- Clamps motor, speed controller and spray nozzle to the end of a quadcopter's arm. One part number must serve above and below the tube: 4000 a year.
- Datum: rotor shaft on the tube's axis; x outward, z away from the tube.
- Tube: 40 mm carbon with an insulating outer ply of glass, 1.5 wall, ends and holes sealed with epoxy, ends at x = 30. It has 5.1 mm holes above and below at x = 0, an 18 mm lead hole on top at x = -117, and 3.4 mm holes at x = -196, 33° above the horizontal on both sides.
- Controller case: six M4 screws at x -186, -140 and -94, y ±25.5, seat at z = 24.
- Motor: four M4 at (±20, ±25.5), seat at z = 10.
- Nozzle bracket: four M3 into this part at (±24, ±11), seat at z = 28.
- Thrust 274 N along the shaft, torque 11.3 N m about it. The shaft must not roll round the tube.
- Outdoors, sprayed with farm chemicals.

Four thousand a year, with seats at three heights on one curved shell, is work for a die. I use A380, painted against the chemicals. Wet aluminium corrodes against bare carbon; the tube's glass ply and sealed edges keep the two apart.

The half is a shell 2 mm thick and 238 mm long, so the thrust's moment enters the carbon over a long grip and not at an edge. It stops 0.4 mm short of the parting. Two halves therefore leave 0.8 mm between them, and their ten through-screws, which also hold case and motor, squeeze the tube first. Ribs 5 mm thick join the screw bosses across the shell.

Friction alone could let the motor roll. A 5 mm peg, cast in the bore, enters the tube's hole by 1.5 mm, the full wall. Two lugs at x = -196 are tapped M3 for locating screws.

All bosses and ribs taper outward from the parting, so the part leaves the die in one draw. The M4 clearance holes are cast with 1° of draft. Only the M3 threads are drilled and tapped afterwards.

CAD program (CadQuery, mm):

```python
"""Mount half."""

import math
import cadquery as cq

TUBE_D = 40
DRAFT = 1.5
CLEAR = {3: 3.4, 4: 4.5, 5: 5.5, 6: 6.6}  # clearance holes
PITCH = {3: 0.5, 4: 0.7, 5: 0.8, 6: 1, 8: 1.25}
CLAMP_GAP = 0.4
BOSS_D = 10
BOLT_Y = 25.5
MOUNT_X, MOUNT_WALL, MOUNT_DRAFT, RIB_X, RIB_H = (-204, 34), 2, 0.6, (-186, -140, -94), 24
FOOT_X, FOOT_Z, LEAD_X, LEAD_D = 20, 10, -117, 18
PAD_XY, PAD_Z = (24, 11), 28
PEG = (5, 1.5)  # each mount half keys into the tube and holds the rotor shaft upright
SET_X, SET_ANGLE, SET_R, SET_W = -196, 33, 26, 8  # a locating screw in each side of the mount, its slant, its seat's radius and its lug's width
QUARTERS = [(1, -1), (1, 1), (-1, 1), (-1, -1)]
Z = cq.Vector(0, 0, 1)


def sin(a):
    return math.sin(math.radians(a))


def cos(a):
    return math.cos(math.radians(a))


def tan(a):
    return math.tan(math.radians(a))


def rod(at, way, d, length, draft=0.0):
    """A round pin from at along way, which narrows by its draft."""
    at = cq.Vector(*at)
    if draft:
        return cq.Solid.makeCone(d / 2, d / 2 - length * tan(draft), length, at, way)
    return cq.Solid.makeCylinder(d / 2, length, at, way)


SET_WAYS = [cq.Vector(0, s * cos(SET_ANGLE), sin(SET_ANGLE)) for s in (1, -1)]
RIB_BOLTS = [(x, s * BOLT_Y) for x in RIB_X for s in (1, -1)]
MOTOR_FEET = [(sx * FOOT_X, sy * BOLT_Y) for sx, sy in QUARTERS]
NOZZLE_PADS = [(sx * PAD_XY[0], sy * PAD_XY[1]) for sx, sy in QUARTERS]
PAD_THREAD = 7


def tapped(at, d, depth):
    """A blind tapped hole, down from at: the thread, and the tap drill three pitches deeper with its point."""
    core, floor = (d - PITCH[d]) / 2, depth + 3 * PITCH[d]
    return (
        cq.Workplane("XZ", origin=at)
        .polyline([(0, 1), (d / 2, 1), (d / 2, -depth), (core, -depth), (core, -floor), (0, -floor - core / tan(59))])
        .close()
        .revolve(360, (0, 0), (0, 1))
    )


def set_lugs():
    """Carry the locating screws' seats, and stand on the parting."""
    seats = (
        cq.Workplane("YZ", origin=(SET_X, 0, 0))
        .polyline([(-SET_R / cos(SET_ANGLE), 0), (SET_R / cos(SET_ANGLE), 0), (0, SET_R / sin(SET_ANGLE))])
        .close()
        .extrude(SET_W, both=True)
    )
    return (
        cq.Workplane("XY", origin=(SET_X, 0, CLAMP_GAP))
        .rect(SET_W, 2 * (SET_R - 1.5))
        .extrude(TUBE_D / 2 - 1 - CLAMP_GAP, taper=DRAFT)
        .intersect(seats)
    )


cast = False

x0, x1 = MOUNT_X
half = (
    cq.Workplane("XY", origin=((x0 + x1) / 2, 0, CLAMP_GAP))
    .rect(x1 - x0, 60)
    .extrude(30, taper=MOUNT_DRAFT)
    .intersect(cq.Workplane("YZ", origin=(x0, 0, 0)).circle(TUBE_D / 2 + MOUNT_WALL).extrude(x1 - x0))
)

for x, high in [(x, RIB_H) for x in RIB_X] + [(s * FOOT_X, FOOT_Z) for s in (1, -1)]:
    half = half.union(
        cq.Workplane("XY", origin=(x, 0, CLAMP_GAP))
        .rect(5, 2 * BOLT_Y)
        .extrude(high - CLAMP_GAP - 0.4, taper=1)
    )
    for y in (BOLT_Y, -BOLT_Y):
        half = half.union(rod((x, y, CLAMP_GAP), Z, BOSS_D, high - CLAMP_GAP, 1))

for x, y in NOZZLE_PADS:
    half = half.union(rod((x, y, 10), Z, 7.6, PAD_Z - 10, 1))
half = half.union(set_lugs())

half = half.cut(cq.Workplane("YZ", origin=(x0 - 1, 0, 0)).circle(TUBE_D / 2).extrude(x1 - x0 + 2))
half = half.union(rod((0, 0, TUBE_D / 2 + 0.5), cq.Vector(0, 0, -1), PEG[0], PEG[1] + 0.5, 1))

for x, y in RIB_BOLTS:
    half = half.cut(rod((x, y, 0), Z, CLEAR[4] + 2 * RIB_H * tan(1), RIB_H + 1, 1))
for x, y in MOTOR_FEET:
    half = half.cut(rod((x, y, 0), Z, CLEAR[4] + 2 * FOOT_Z * tan(1), FOOT_Z + 1, 1))
half = half.cut(rod((LEAD_X, 0, 10), Z, LEAD_D, 20, 1))

if not cast:
    for x, y in NOZZLE_PADS:
        half = half.cut(tapped((x, y, PAD_Z), 3, PAD_THREAD))
    for way in SET_WAYS:
        half = half.cut(rod((SET_X, 0, 0), way, 3, SET_R + 1))

result = half
```
